The side panels of our truck are 3 mm sheet on a thick steel frame, held by rows of M6 button-head screws into threads in the frame. Design a piece that goes under one row of heads, so that the panel is pressed down along its length and not only at four points.

A row has four screws, 352 apart. From its middle there are 596 free toward either end. Above the screw line a cover begins at 24, and below it a safety edge at 26. Nothing, heads included, may stand out more than 20 from the panel. Passing racks and people will brush against it. Four rows a truck, so 160 a year.

One long washer does it: a flat strip, 1,176 × 44, with four holes of 6.6 on the screws' pitch. The outer screws lie 528 from the middle, so the strip runs 60 past them and holds the panel's ends down too. Its half width of 22 stays just clear of the cover above and the safety edge below.

It is cut from 5 mm S235. The frame's threads take the screws' pull, but over the 352 mm between them the strip holds the sheet down only by its own stiffness, which goes with the cube of the thickness. At 2 mm it would have 0.3 of the stiffness of an equally wide band of the 3 mm sheet, and a bowed sheet would simply lift it. At 5 mm it is 4.6 times as stiff as that band. With button heads of 3.3 it stands out 8.3, and screws 16 long still reach 8 into the frame.

The corners have a radius of 2. Laser cutting gives outline and holes at once, but it leaves the edges sharp. Clothing and hands pass along the outline, so its edges are broken by 0.3 on both faces before paint finishes the strip.

The part in build123d (millimetres):

```python
"""Long strip."""

from build123d import *

CLEAR = {3: 3.4, 4: 4.5, 5: 5.5, 6: 6.6, 8: 9, 10: 11, 12: 13.5, 16: 17.5, 20: 22}
STRIP_H, STRIP_T = 44, 5
EDGE_BREAK = 0.3  # of the cut edges that a hand meets
LONG_STRIP = 1176
LONG_STRIP_PITCH = 352


def row(count, pitch, middle=0):
    return [middle + pitch * (k - (count - 1) / 2) for k in range(count)]


LONG_STRIP_HOLES = [(u, 0) for u in row(4, LONG_STRIP_PITCH)]
CUT = Mode.SUBTRACT


def holes(points, d):
    """Round holes in the open sketch. A tapped one is drawn at its thread's diameter."""
    with Locations(*points):
        Circle(d / 2, mode=CUT)


length = LONG_STRIP
screws = LONG_STRIP_HOLES

with BuildPart() as strip:
    with BuildSketch():
        RectangleRounded(length, STRIP_H, 2)
        holes(screws, CLEAR[6])
    extrude(amount=STRIP_T)
    chamfer([edge for face in strip.faces().filter_by(Axis.Z) for edge in face.outer_wire().edges()], EDGE_BREAK)

result = strip.part
```
